In a spring-closed holding brake, this fixed part is what the lined disc is pressed against, with 390 N and up to half of the 8 N m holding torque. The lining is a ring from 58 to 78 mm in diameter; three 8 mm spacers with M4 screws stand on an 88 mm circle at 45°, 165° and 285°, a 39 mm hub turns in the middle, and connectors of 14 x 11 mm must pass at 0°, at least 41.5 mm from the axis. Motor windings leave 10 mm behind the lining's face, screw heads included, and the face must be flat because the brake's air gap is only 0.2 mm.

Flatness matters most, so the part is a plain plate: laser-cut from 4 mm S235, ground on both sides to 3.8 mm and blackened. With 4 mm screw heads it takes 7.8 mm of the 10 mm available.

It is 99 mm across, which leaves metal around the three 4.5 mm screw holes. The 56 mm bore lies just inside the lining, so the whole lining bears, and the hub turns well clear. At 0° a 20 mm wide notch, cut in to 41.5 mm from the axis, lets the connectors through without touching the lining's track.

Each screw takes 130 N. Treated as a beam of 76 mm between screws, the plate sees 130 × 76 / 8 = 1,235 N mm. At the notch only 13.5 mm of width remains, and the stress there is about 38 MPa, so thickness is set by stiffness and grinding, not strength.

The part in FreeCAD (millimetres):

```python
"""Brake counterplate."""

import math

import FreeCAD as App
import Part
from FreeCAD import Vector

CLEAR = {4: 4.5, 6: 6.6, 8: 9}  # clearance holes
BRAKE_D = 99
BRAKE_PCD = 88
CHANNEL = (41.5, 20, 4.5)  # along the brake's rim, for the stator's plugs: floor from the axis, wide, corners
COUNTERPLATE_T = 3.8
COUNTERPLATE_BORE = 56


def polar(r, degrees):
    return r * math.cos(math.radians(degrees)), r * math.sin(math.radians(degrees))


def circle_of(d, count, start=0):
    return [polar(d / 2, start + 360 * k / count) for k in range(count)]


SLEEVE_START = 45
SLEEVES = circle_of(BRAKE_PCD, 3, SLEEVE_START)


def make_channel():
    floor, wide, corner = CHANNEL
    channel = Part.makeBox(wide, wide, COUNTERPLATE_T, Vector(floor, -wide / 2, 0))
    upright = [e for e in channel.Edges if e.BoundBox.ZLength > COUNTERPLATE_T / 2]
    return channel.makeFillet(corner, upright)


plate = Part.makeCylinder(BRAKE_D / 2, COUNTERPLATE_T)
plate = plate.cut(Part.makeCylinder(COUNTERPLATE_BORE / 2, COUNTERPLATE_T))
for x, y in SLEEVES:
    plate = plate.cut(Part.makeCylinder(CLEAR[4] / 2, COUNTERPLATE_T, Vector(x, y, 0)))
plate = plate.cut(make_channel())

result = plate
Part.show(result)
```
